The foot of a robot needs a base that joins three things. Measured from the ankle's axis, its top face lies 45 mm down. On it stand the ankle's fork, 32 mm wide and 36 mm long under the axis, with four M5 threads on 15 × 28 mm, and a heel post, 35 mm wide and 19.5 to 42.5 mm behind the axis, with four M5 threads on 24 × 11.5 mm. Two cylinders push the post down with 10.5 kN or pull it up with 8.4 kN, through a pin 31.5 mm behind the axis and 10 mm below it. They lean: measured from square to the base, the push points 10° backward with the foot square to the shank, and 36° with the toes 30° up. A plastic foot shell closes round it: its floor is 64.5 mm below the axis, and its jaws grip the base's sides from 16.5 mm outward. Its M3 screws enter each side 50 mm below the axis, 55 mm in front of it and 12 mm behind it. Two feet are built, of which only one gets the heel post.

Heel and fork pull against each other, so the base is a short beam. The worst case is a push with the toes 30° up: 8.5 kN down and 6.1 kN backward, at a pin 40 mm above the middle of a 10 mm plate. At the fork's rear screws the moment is then 8.5 kN × 17.5 mm + 6.1 kN × 40 mm = 393 N m. A flat 10 mm plate, 40 mm wide less two screw holes, would see about 810 MPa there, and 7075-T6 plate of this thickness yields at about 470 MPa. The shell's floor leaves room below, so I add a keel 8 mm deep, which roughly halves that, to about 430 MPa. This holds, but with only about a tenth in hand when the cylinders stall at full oil pressure.

The piece is milled from 7075-T6. The keel is 32 mm wide, to stay between the shell's jaws. Toward the heel it narrows to a tail of 11.4 mm, which passes between the countersunk heel screws. The fork's screws are sunk into the keel, so nothing stands out below.

The plate runs from 70 mm in front of the axis to 43 mm behind it. Two M3 threads in each side hold the shell, while its jaws carry the load.

The part in build123d (millimetres):

```python
"""Sole plate."""

import math
from types import SimpleNamespace as Sizes
from build123d import *

PITCH = {2.5: 0.45, 3: 0.5, 4: 0.7, 5: 0.8, 6: 1, 8: 1.25, 10: 1.5, 12: 1.75, 16: 2}
CLEARANCE = {2.5: 2.9, 3: 3.4, 4: 4.5, 5: 5.5, 6: 6.6, 8: 9, 10: 11, 12: 13, 16: 17}
HEAD_D = {3: 5.5, 4: 7, 5: 8.5, 6: 10, 8: 13, 10: 16}
BLEND = 5.2  # inside corners of the links
CUP = 19
CRADLE_SCREW_Z = 33
LARGE_HINGE = Sizes(name="Large", pin=15, seat=21, knuckle=27.9, gap=30, wide=54, hub=18, stop=5, stop_r=14.25, stop_l=16, slot=12.3, screw=8, screw_l=20, rim=(27, 3.5), floor=3.4, shim=28, lining=36,
                    tab=28, lock=(4, 8, 10))
SMALL_HINGE = Sizes(name="Small", pin=8, seat=12, knuckle=17.9, gap=20, wide=36, hub=13, stop=4, stop_r=9.5, stop_l=12, slot=8.2, screw=5, screw_l=16, rim=(15, 2), floor=2.4, shim=21, lining=25,
                    tab=0, lock=(3, 8, 6.5))  # lock: the set screw, its length, and its place along the pin
FOREARM_CUP = -44
SOLE, FOOT_FORK_SCREWS, HEEL = (-55, -45), (15, 28), Sizes(half=17.5, y=(19.5, 42.5), t=10, screws=(24, 11.5))  # the foot's sizes count from the flexion axis
KEEL = Sizes(bottom=-63, half=16, y=(-50, 19), tail=(5.7, 36), sink=5.2)  # under the sole plate, for the moment between heel and fork
SHELLS = {  # seam: z of the screw pairs; fix: y, z and half width of the frame at each screw; joint: side of the limb (+1 above its axis), flexing side in y, hinge, range
    # saddles: for each screw, the y of the frame's front and back face and the x of the tips of the jaws that grip them, so that the suit's load does not go through the screw
    "upper arm": Sizes(rows=((-14, 26.5, 26, 34, 2.5, 0), (10, 30, 32, 38, 2.4, 0), (55, 32, 36, 39, 2.4, 0), (108, 32.5, 38, 40, 2.4, 0), (138, 36.5, 41, 43, 2.4, 0), (174.5, 36.5, 41, 43, 2.4, 0)),
                       seam=(166, 152, 98, 80, 64), fix=((6, 60, 18), (6, 120, 18)), joint=(1, -1, SMALL_HINGE, "elbow"), slot=44),
    "forearm": Sizes(rows=((-150, 26, 26, 30, 2.2, 0), (-135, 30, 30, 40, 2.4, 0), (-105, 31.5, 32, 47, 2.6, 0), (-60, 32, 32, 47, 2.6, 0), (2, 31, 30, 39, 2.5, 0)),
                     seam=(-62, -80, -98, -116), fix=((2, -33, 8.95), (0, FOREARM_CUP - CUP - CRADLE_SCREW_Z, 23)), saddles=((-13, 13, 4), None), cradle=13, joint=(-1, -1, SMALL_HINGE, "elbow"), floor=16),
    "thigh": Sizes(rows=((-201.5, 52, 55, 57, 2.1, 0), (-196, 52.2, 55.2, 57.2, 2.1, 0), (-178, 55, 58, 60, 2.1, 0), (-20, 55, 58, 60, 2.1, 0)),
                   seam=range(-34, -180, -23), fix=((23.6, -38, 16), (0, -165, 26)), saddles=((None, 27, 10), (-27, 27, 13))),
    "knee": Sizes(rows=((-21, 36.5, 36, 40, 2.6, 0), (6, 39.5, 43, 46, 2.5, 0), (34, 46.5, 50, 52, 2.2, 0), (66, 50, 54, 55, 2.1, 0), (132.5, 51.5, 54.5, 56.5, 2.1, 0)),
                  seam=(122, 100, 78, 56, 30), fix=((0, 46, 13.95), (0, 68, 13.95)), saddles=((-18, 18, 9), (-18, 18, 9)), joint=(1, 1, LARGE_HINGE, "knee")),
    "shank": Sizes(rows=((-240, 42, 43.5, 50, 2.4, 0), (-227, 43, 44.5, 50.5, 2.4, 0), (-100, 45, 48, 54, 2.4, 0), (-32, 49, 51, 52, 2.4, 0), (2, 42, 43, 46, 2.4, 0)),
                   seam=range(-76, -230, -28), fix=((0, -60, 27), (0, -189, 27)), saddles=((-18, 18, 21), (-26, 26, 13)), joint=(-1, 1, LARGE_HINGE, "knee")),
    "ankle": Sizes(rows=((33, 36.2, 35, 49, 3.2, 0), (56, 38.3, 37, 49, 3.2, 0), (140, 39, 41, 48.5, 2.7, 0), (216, 40.5, 42.5, 48, 2.4, 0)),
                   seam=(206, 183, 161, 121, 93, 63), fix=((-6, 38.5, 18), (0, 182, 26))),
    "foot": Sizes(rows=((-67, 35, 52, 158, 2.6, -112), (-60, 39, 60, 166, 2.6, -112), (-48, 39, 62, 160, 2.7, -104), (-36, 36.5, 68, 128, 2.8, -72), (-24, 34.5, 66, 86, 2.8, -30), (-11, 34.5, 53, 60, 3.1, -4), (0, 35, 42, 55, 3.2, 0)),
                  seam=(-8, -15, -22), fix=((-55, -50, 20), (12, -50, 20)), ledge=(16.5, -60, 19, 6), floor=0, way=(0, -0.4, 0.9), strip_end=-94),
}
ADD = Mode.ADD
CUT = Mode.SUBTRACT
X = Vector(1, 0, 0)


def frame(at, z, x=None):
    return Plane(origin=at, x_dir=x, z_dir=z).location


def spots(way, *points):
    """Places for holes or screws on a face that looks along way."""
    return [frame(p, way) for p in points]


def grid(dx, dy, z=0):
    return [(i * dx / 2, j * dy / 2, z) for i in (-1, 1) for j in (-1, 1)]


def joined(arcs):
    """The face inside a ring of arcs (start, middle, end) and the lines between them; a sharp corner has no middle."""
    edges = []
    for (a, m, b), (following, _, _) in zip(arcs, arcs[1:] + arcs[:1]):
        if m is not None:
            edges.append(Edge.make_three_point_arc(a, m, b))
        if (following - b).length > 1e-6:
            edges.append(Edge.make_line(b, following))
    return Face(Wire(edges))


def outline(*corners):
    """A polygon of corners (u, v), or (u, v, radius) where it is rounded."""
    points, arcs = [Vector(c[0], c[1]) for c in corners], []
    for k, (p, corner) in enumerate(zip(points, corners)):
        r = corner[2] if len(corner) > 2 else 0
        a, b = (points[k - 1] - p).normalized(), (points[(k + 1) % len(points)] - p).normalized()
        half = math.radians(a.get_angle(b)) / 2
        arcs.append((p + a * (r / math.tan(half)), p + (a + b).normalized() * (r / math.sin(half) - r), p + b * (r / math.tan(half))) if r else (p, None, p))
    return joined(arcs)


def mirror_pair(*corners):
    """An outline that is the same left and right, from the corners of its right half."""
    return outline(*corners, *((-c[0], *c[1:]) for c in reversed(corners)))


def slab(axis, lo, hi, face, mode=ADD):
    """Extrudes a sketch from lo to hi along x (sketch in y, z), y (in x, z) or z (in x, y)."""
    plane = {"x": Plane.YZ.offset(lo), "y": Plane.XZ.offset(-hi), "z": Plane.XY.offset(lo)}[axis]
    extrude(plane * face, amount=hi - lo, dir=plane.z_dir, mode=mode)


def bore(places, *steps, lead=0.0, far=0.0):
    """Stepped holes down from each place. A step is (diameter, depth), with a thread's pitch as a third size."""
    corners, top = [(0, 0)], 0
    for d, depth, *_ in steps:
        corners += [(d / 2, -top), (d / 2, -depth)]
        top = depth
    if lead:
        corners[1:2] = [(corners[1][0] + lead, 0), (corners[1][0], -lead)]
    if far:
        corners[-1:] = [(corners[-1][0], far - top), (corners[-1][0] + far, -top)]
    cutter = Solid.revolve(Plane.XZ * outline(*corners, (0, -top)), 360, Axis.Z)
    add([place * cutter for place in places], mode=CUT)


def thread(m, depth, pitch=None):
    """The steps of a blind thread, with room for the tap's lead and for its chips."""
    pitch = pitch or PITCH[m]
    depth += 1.5 * pitch - 0.5
    return (m, depth, pitch), (round(m - pitch + 0.001, 2), depth + 1.6 * pitch)


def tapped(places, m, depth):
    bore(places, *thread(m, depth))


def clearance(places, m, depth, sink=0):
    bore(places, *([(HEAD_D[m] + 0.6, sink)] if sink else []), (CLEARANCE[m], depth))


def countersunk(places, m, depth):
    bore(places, (CLEARANCE[m], depth), lead=(2.24 * m - CLEARANCE[m]) / 2)  # ISO 10642


FLIP = Rot(180, 0, 0)


def shell_threads(shell, depth=5):
    tapped([place * Pos(0, 0, -3.5) for side in (-1, 1) for place in shell_screws(shell, side)], 3, depth)


def foot_screws(z):
    return [Pos(p) * FLIP for p in grid(*FOOT_FORK_SCREWS, z)]


def heel_screws(z):
    return [Pos(x, sum(HEEL.y) / 2 + y, z) * FLIP for x, y, _ in grid(*HEEL.screws)]


def shell_screws(shell, side):
    """The seats of the screws that hold a half to its frame; each stands on 3.5 of boss."""
    return spots(X * side, *((side * (half + 3.5), y, z) for y, z, half in shell.fix))


(front, back), (tail, end) = KEEL.y, KEEL.tail
with BuildPart() as part:
    slab("z", *SOLE, mirror_pair((20, -70, 10), (20, 26), (18, HEEL.y[1] + 0.5, 5.5)))
    slab("z", KEEL.bottom, SOLE[0], mirror_pair((KEEL.half, front, 10), (KEEL.half, back, 3), (tail, back, BLEND), (tail, end, 5)))
    clearance(foot_screws(KEEL.bottom), 5, SOLE[1] - KEEL.bottom, sink=KEEL.sink)
    countersunk(heel_screws(SOLE[0]), 5, SOLE[1] - SOLE[0])
    shell_threads(SHELLS["foot"])

result = part.part
```
